A robot's arm turns in a wide bore in the side of its chest. The opening round the arm has to be closed against fingers and falling screws.

- Chest face: 216 mm inside, 234 mm outside, centred on the arm's axis. Eight M3 threads on a 225 mm circle, at 12, 64, 116 and 168 degrees to either side of the top.
- Through it passes the arm's turning drum, 172 mm across. Behind the face the drum widens to 208 mm, and in front the arm is also too wide for a closed ring to pass.
- The closure goes on last, when the arm's bolts are tight, and comes off to reach them.
- No gap may be 4 mm or wider. It carries no load.
- The robot has two such openings; 300 robots a year.

A closed ring can't get past the arm on either side, so the closure is two equal halves, four to a robot. They slide in from the sides after the bolts are tight.

Each half is flat, so it is laser cut from 2 mm 5052 sheet, deburred and painted. The inner radius of 87.5 mm leaves 1.5 mm to the turning drum. The outer radius of 116 mm ends 1 mm inside the chest's edge. Where the halves meet, a 3 mm slit stays open, which is still under the limit.

Four M3 screws hold each half, at 26 and 78 degrees to both sides of its middle. The outer ones lie near the ends, where a thin half ring would otherwise lift and touch the drum. One shape serves both halves and both shoulders.

The part in FreeCAD (millimetres):

```python
"""Shoulder ring."""

import math
import FreeCAD as App
import Part
from FreeCAD import Vector

CLEAR = {3: 3.4, 4: 4.5, 5: 5.5, 6: 6.6, 16: 18}
RING_T, RING_IN, RING_OUT, RING_PCD, RING_SPLIT, RING_ANGLES_HALF = 2, 87.5, 116, 225, 3, (-78, -26, 26, 78)


def polar(pcd, angles):
    return [(pcd / 2 * math.cos(math.radians(a)), pcd / 2 * math.sin(math.radians(a))) for a in angles]


x = RING_SPLIT / 2
y_in = math.sqrt(RING_IN**2 - x**2)
y_out = math.sqrt(RING_OUT**2 - x**2)

profile = Part.Wire([
    Part.Arc(Vector(x, -y_out, 0), Vector(RING_OUT, 0, 0), Vector(x, y_out, 0)).toShape(),
    Part.LineSegment(Vector(x, y_out, 0), Vector(x, y_in, 0)).toShape(),
    Part.Arc(Vector(x, y_in, 0), Vector(RING_IN, 0, 0), Vector(x, -y_in, 0)).toShape(),
    Part.LineSegment(Vector(x, -y_in, 0), Vector(x, -y_out, 0)).toShape(),
])
half = Part.Face(profile).extrude(Vector(0, 0, RING_T))

for px, py in polar(RING_PCD, RING_ANGLES_HALF):
    half = half.cut(Part.makeCylinder(CLEAR[3] / 2, RING_T + 2, Vector(px, py, -1)))

result = half
Part.show(result)
```
